A brake disc has to turn with a motor's shaft yet float along it, and this hub joins the two; the motor is built 10,000 times a year. The hub is pressed on a 26.03 mm seat against a shoulder, over a 6 x 6 x 10 mm round-ended key that stands 2.5 mm out of the shaft. Measured from the shoulder, the disc's 2.5 mm steel carrier lies between 8.6 and 11.1 mm, and a moving plate starts at 12.6 mm. At assembly the hub passes through a fixed plate with a 52 mm bore, then enters the disc unseen, far end first. The brake holds up to 15.4 N m, and its surroundings are dry and dusty.

Teeth, bore and keyway all run straight through, so one pressing in sintered steel gives the whole shape, and only the 26 mm bore is ground.

Twelve teeth stand between diameters of 37 and 43 mm, with flanks at 20°. At 20 mm radius 15.4 N m is 770 N, or 64 N a tooth. The hub is 12 mm long: its full teeth reach past the disc at 11.1 mm, and 0.6 mm stays free before the moving plate. The last 0.6 mm tapers, to find the disc's spline.

Over the keyway the ring would be under 3 mm thick, so one tooth is set there. If the press fit carried nothing, the key's 4 mm of straight flank would bear 15.4 / 0.013 = 1,185 N on 4 x 2.5 mm, or 118 MPa. That is high for a key, but sintered steel stands it.

The model, in CadQuery:

```python
"""Brake hub."""

from math import acos, cos, degrees, radians, sin

import cadquery as cq

SPLINE_TEETH = 12
SPLINE_R = (18.5, 21.5)
SPLINE_FLANK = 20
HUB_L, HUB_BORE, HUB_LEAD = 12, 26, 0.6  # its full teeth reach right through the disc
HUB_KEY, HUB_KEY_DEPTH = (6, 6, 10), 3.5  # DIN 6885 A


def polar(radius, angle):
    return radius * cos(radians(angle)), radius * sin(radians(angle))


def keyed_bore(bore, key, floor):
    keyway = cq.Workplane("XY").box(
        key[0] + 0.03, floor + key[1] + 0.3, HUB_L, centered=(True, False, False)
    )
    return cq.Workplane("XY").circle(bore / 2).extrude(HUB_L).union(keyway)


def spline_sketch(grow=0.0, z=0.0):
    """The hub's straight-flanked teeth, one of them over the keyway; grow: so much larger all round."""
    pitch_r, (root, tip) = sum(SPLINE_R) / 2, (r + grow for r in SPLINE_R)
    half = pitch_r * sin(radians(90 / SPLINE_TEETH)) + grow / cos(radians(SPLINE_FLANK))
    normal = 90 - SPLINE_FLANK  # direction in which the flank faces
    reach = half * cos(radians(SPLINE_FLANK)) + pitch_r * sin(radians(SPLINE_FLANK))

    def corner(radius, fillet):
        """Start, middle and end of a corner's arc, from the circle to the flank; hollow if fillet < 0."""
        angle = normal - degrees(acos((reach - fillet) / (radius - fillet)))
        x, y = polar(radius - fillet, angle)
        arc = [polar(fillet, a) for a in (angle, (angle + normal) / 2, normal)]
        return [(x + dx, y + dy) for dx, dy in arc]

    flank = corner(root, grow - 0.8) + corner(tip, 1 + grow)[::-1]
    pitch = 360 / SPLINE_TEETH

    def turned(point, angle):
        c, s = cos(radians(angle)), sin(radians(angle))
        return point[0] * c - point[1] * s, point[0] * s + point[1] * c

    spline = cq.Workplane("XY", origin=(0, 0, z)).moveTo(flank[0][0], -flank[0][1])
    for i in range(SPLINE_TEETH):
        up = [turned((x, -y), i * pitch) for x, y in flank]
        down = [turned(p, i * pitch) for p in flank[::-1]]
        following = turned((flank[0][0], -flank[0][1]), (i + 1) * pitch)
        spline = (
            spline.threePointArc(up[1], up[2])
            .lineTo(*up[3])
            .threePointArc(up[4], up[5])
            .threePointArc(polar(tip, i * pitch), down[0])
            .threePointArc(down[1], down[2])
            .lineTo(*down[3])
            .threePointArc(down[4], down[5])
            .threePointArc(polar(root, (i + 0.5) * pitch), following)
        )
    return spline.close()


bore = HUB_BORE

lead = cq.Solid.makeLoft(
    [
        spline_sketch(-0.15, HUB_L - HUB_LEAD).val(),
        spline_sketch(-0.15 - HUB_LEAD, HUB_L).val(),
    ],
    True,
)  # leads into the disc

hub = (
    spline_sketch()
    .extrude(HUB_L - HUB_LEAD)
    .union(cq.Workplane(obj=lead))
    .cut(keyed_bore(bore, HUB_KEY, HUB_BORE / 2 - HUB_KEY_DEPTH))
)

result = hub
```
